Leads come out of the side of a drone's steel mast and must end in fixed sockets beside it. This piece protects the leads and holds the sockets while plugs are pushed in and pulled out by hand. The datum is the mast's axis, at the mid-height of the motor plugs; x is right, y back, z up.

- Mast Ø11.96, bore 8. Its opening faces 135° from x toward the back and is 14.5 high, 7.5 wide, centred at z −1.5. Its edges are sharp.
- Six Ø1.75 and two Ø1.8 leads leave there. The six are 16 AWG in PTFE, and each carries 13 A in hover and 25 A for half a minute.
- Two motor sockets, 13.3 × 5.2 × 13, face back from y 15.5, centred at x −10, z ±3.3.
- Two servo sockets, 8 × 4.5 × 8, face down from z −6, at x −22.5, y 12 and y 6.
- A casing stands 29.8 from the axis on all four sides.
- Two servo cases flank the piece, from z −28 to z 12. Their nearest corners stand at x −1, y 22 and at x −22, y 1.
- Air is up to 45 °C. Make 200 a year.

Four pockets, a curved saddle and a thin liner in one small piece suit printing: no tool, and no assembly beyond glue. I use polycarbonate with 0.1 mm layers, because the liner is only 0.8 thick. ASA prints more easily, but is too soft for these leads. At 25 A each gives off about 10 W per metre, and a metre takes 6 J to warm by 1 °C, so half a minute could add 50 °C. On top of 45 °C air and, as I reckon, 20 °C from hovering at 13 A, that comes to about 115 °C, and ASA softens at about 100 °C. Polycarbonate keeps its shape to about 130 °C. It is printed from dry filament in a heated chamber, and glued with epoxy, because anaerobic adhesives can crack it.

The liner is what matters most. It goes into the mast's opening with 0.1 play, and covers the outer steel edge all round and the bore's edge at top and bottom. Along the opening's straight sides it stops 0.8 short of the bore, so a lead can rub on the steel there. A longer liner would end in a feather edge too thin to print, so I ask the mast's designer to have its bore edge rounded to 0.3 along both sides, before the guide is glued in. It leaves a passage of 12.7 × 5.7 for the eight leads.

A saddle, 20 high, lies against the mast and gives the glue its area. From it a 4 mm floor runs out to the socket frames. Each frame grips its socket over 7 mm of depth, with 0.25 of room for adhesive and 1.3 mm side walls. The sockets' spacing leaves webs of 1.15 and 1.25 mm between neighbouring pockets.

Plugging by hand sets the floor's thickness. I reckon with 40 N on the upper motor plug, which acts 12.8 mm above the floor's middle. Where the floor leaves the saddle it is 12 mm wide, so it bears 40 × 12.8 / (12 × 4² / 6) = 16 MPa. A 2.5 mm floor would bear 38 MPa, too much for a printed part that is plugged again and again. The floor lies from z −7.5 down to z −11.5, where the saddle ends too.

The model, in FreeCAD:

```python
"""Lead guide, of polycarbonate, because the leads can come to 115 C."""

import math
import FreeCAD as App
import Part
from FreeCAD import Vector

PLAY = 0.05
BEDDING = 0.25
CAN_Z = 762
MAST_BORE = 12
MAST_ID = 8
MAST_TURN, LEAD_Z = 135, CAN_Z + 8  # all leads leave by one port, between the servos
PORT_W, PORT_H, PORT_Z = 7.5, 14.5, LEAD_Z - 1.5
LINER_T, LINER_FROM, GUIDE_PLAY = 0.8, 2.2, 0.1
SADDLE_FROM, SADDLE_R, SADDLE_W, SADDLE_H = 3.5, 7.5, 11.5, 20
GUIDE_FLOOR, GUIDE_WALL, GUIDE_FRAME = (-11.5, -7.5), 1.3, 7  # the floor bears the push on the motor plugs
MOTOR_SOCKET = (13.3, 5.2, 13)
MOTOR_SOCKET_AT = (-10, 15.5, 3.3)
SERVO_SOCKET = (8, 4.5, 8)
SERVO_SOCKETS = [(-22.5, 12), (-22.5, 6)]
SERVO_SOCKET_Z = -6


def polar(r, angle, *rest):
    return (r * math.cos(math.radians(angle)), r * math.sin(math.radians(angle)), *rest)


def turned(shape):
    """Turn a shape that points along +X towards the port."""
    return shape.rotated(Vector(0, 0, 0), Vector(0, 0, 1), MAST_TURN)


def cylinder(r):
    """A cylinder on the mast's axis, longer than the guide."""
    return Part.makeCylinder(r, 2 * SADDLE_H, Vector(0, 0, -SADDLE_H))


def slot(height, width, start, end):
    """An upright slot through the port, from start to end as measured from the mast's axis."""
    r = width / 2
    top, bottom = port + height / 2 - r, port - height / 2 + r
    a, b = Vector(start, -r, bottom), Vector(start, -r, top)
    c, d = Vector(start, r, top), Vector(start, r, bottom)
    wire = Part.Wire([
        Part.LineSegment(a, b).toShape(),
        Part.Arc(b, Vector(start, 0, top + r), c).toShape(),
        Part.LineSegment(c, d).toShape(),
        Part.Arc(d, Vector(start, 0, bottom - r), a).toShape(),
    ])
    return turned(Part.Face(wire).extrude(Vector(end - start, 0, 0)))


def socket_box(wide, thick, at):
    """A box centred on a servo socket, down from the socket's top."""
    return Part.makeBox(wide, thick, GUIDE_FRAME, Vector(at[0] - wide / 2, at[1] - thick / 2, SERVO_SOCKET_Z - GUIDE_FRAME))


(x, y, rise), (wide, thick, _), (low, high) = MOTOR_SOCKET_AT, MOTOR_SOCKET, GUIDE_FLOOR
port = PORT_Z - LEAD_Z
margin = 2 * GUIDE_WALL + BEDDING

saddle = turned(Part.makeBox(SADDLE_R, SADDLE_W, SADDLE_H, Vector(SADDLE_FROM, -SADDLE_W / 2, port - SADDLE_H / 2)))
guide = saddle.common(cylinder(SADDLE_R))

points = [
    Vector(*polar(MAST_BORE / 2, MAST_TURN - 45, low)),
    Vector(x + wide / 2, y + 1, low),
    Vector(x - wide / 2, y + 1, low),
    Vector(*SERVO_SOCKETS[0], low),
    Vector(*SERVO_SOCKETS[1], low),
    Vector(*polar(MAST_BORE / 2, MAST_TURN + 45, low)),
]
floor = Part.Face(Part.makePolygon(points + points[:1])).extrude(Vector(0, 0, high - low))
guide = guide.fuse(floor).removeSplitter()
guide = guide.cut(cylinder(MAST_BORE / 2 + PLAY))

# the liner, which keeps the leads off the port's edges, except the bore's edge along the straight sides
liner = slot(PORT_H - 2 * GUIDE_PLAY, PORT_W - 2 * GUIDE_PLAY, LINER_FROM, MAST_BORE / 2 + 0.5)
guide = guide.fuse(liner).removeSplitter()
guide = guide.cut(slot(PORT_H - 2 * (GUIDE_PLAY + LINER_T), PORT_W - 2 * (GUIDE_PLAY + LINER_T), 0, SADDLE_R))
guide = guide.cut(cylinder(MAST_ID / 2 - GUIDE_PLAY)).removeSplitter()

frame = Part.makeBox(wide + margin, GUIDE_FRAME, rise + (thick + margin) / 2 - low, Vector(x - (wide + margin) / 2, y, low))
guide = guide.fuse(frame).removeSplitter()

for at in SERVO_SOCKETS:
    guide = guide.fuse(socket_box(SERVO_SOCKET[0] + margin, SERVO_SOCKET[1] + margin, at)).removeSplitter()
for at in SERVO_SOCKETS:
    guide = guide.cut(socket_box(SERVO_SOCKET[0] + BEDDING, SERVO_SOCKET[1] + BEDDING, at))

for z in (rise, -rise):
    guide = guide.cut(Part.makeBox(wide + BEDDING, GUIDE_FRAME, thick + BEDDING, Vector(x - (wide + BEDDING) / 2, y, z - (thick + BEDDING) / 2)))

result = guide.removeSplitter()
Part.show(result)
```
